A spacecraft's reaction wheels must sit tilted. Each rests on a flat plate, and two upright supports, one under each side edge, carry that plate above a deck. Design the support; eight a year.

Origin on the deck, x along it, y up. The plate's underside passes through (0, 200) and rises towards +x at 55° to the deck. It is 380 mm long, centred on that point. M5 × 16 screws come through its 6.35 mm thickness, 140 mm each way from the centre along the slope. From below, M6 screws come up through the deck at x = -70 and +70 and stand 10 mm proud.

Wheel and plate weigh about 11 kg and see 10 g in any direction, so one support takes about 550 N.

Everything this support meets lies in one plane: a sloping edge above, a level edge below. A flat plate does it, laser-cut from 12.7 mm 6061-T6, with no bends or welds.

The outline has a level foot 218 mm long, upright ends 44 and 356 mm high, and a top edge at 55° along the plate's full length. The thickness is set by the edge threads: M6 leaves 3.3 mm of metal on each side. The M5 threads are 12 mm deep and the M6 ones 13 mm, more than the screws reach.

A 100 mm hole saves about 0.27 kg. It leaves 24 mm to the tall end and 33 mm to the sloping edge.

Sideways is the soft direction. With the tops tied by the plate, the foot sees 550 × 0.2 / 2 = 55 N m, and each M6 screw about 4.3 kN, as it pulls only 6.35 mm from the edge.

The part in OpenSCAD (millimetres):

```openscad
// Wheel cheek. In its own plane: x along the deck, y up, the wheel plate's middle over the origin.

$fn = 96;

PLATE = 12.7;
PITCH = [[5, 0.8], [6, 1.0]];  // thread, pitch
WHEEL_TILT = 55;
WHEEL_UP = 200;
WHEEL_PLATE = [400, 380, 6.35];
WHEEL_CHEEK_SCREW = 140;
CHEEK_FOOT_SCREW = 70;
SIGNS = [-1, 1];
eps = 0.01;

// A hole from the origin down along -z, open at the top.
module drilled(diameter, depth) {
    translate([0, 0, -depth])
        cylinder(d = diameter, h = depth + eps);
}

// Blind tapped hole, with the tap drill three pitches deeper.
module tapped(thread, depth) {
    pitch = lookup(thread, PITCH);
    drilled(thread, depth);
    drilled(thread - pitch, depth + 3 * pitch);
}

slope = [cos(WHEEL_TILT), sin(WHEEL_TILT)];
low = [0, WHEEL_UP] - slope * WHEEL_PLATE[1] / 2;
high = [0, WHEEL_UP] + slope * WHEEL_PLATE[1] / 2;

module cheek() {
    difference() {
        linear_extrude(height = PLATE, center = true)
            difference() {
                polygon([[low[0], 0], [high[0], 0], high, low]);
                translate([35, 105])
                    circle(r = 50, $fn = 192);
            }

        // Wheel plate screws, square to the sloping edge
        translate([0, WHEEL_UP, 0])
            rotate([0, 0, WHEEL_TILT])
                for (s = SIGNS)
                    translate([s * WHEEL_CHEEK_SCREW, 0, 0])
                        rotate([-90, 0, 0])
                            tapped(5, 12);

        // Foot screws, from below
        for (s = SIGNS)
            translate([s * CHEEK_FOOT_SCREW, 0, 0])
                rotate([90, 0, 0])
                    tapped(6, 13);
    }
}

cheek();
```
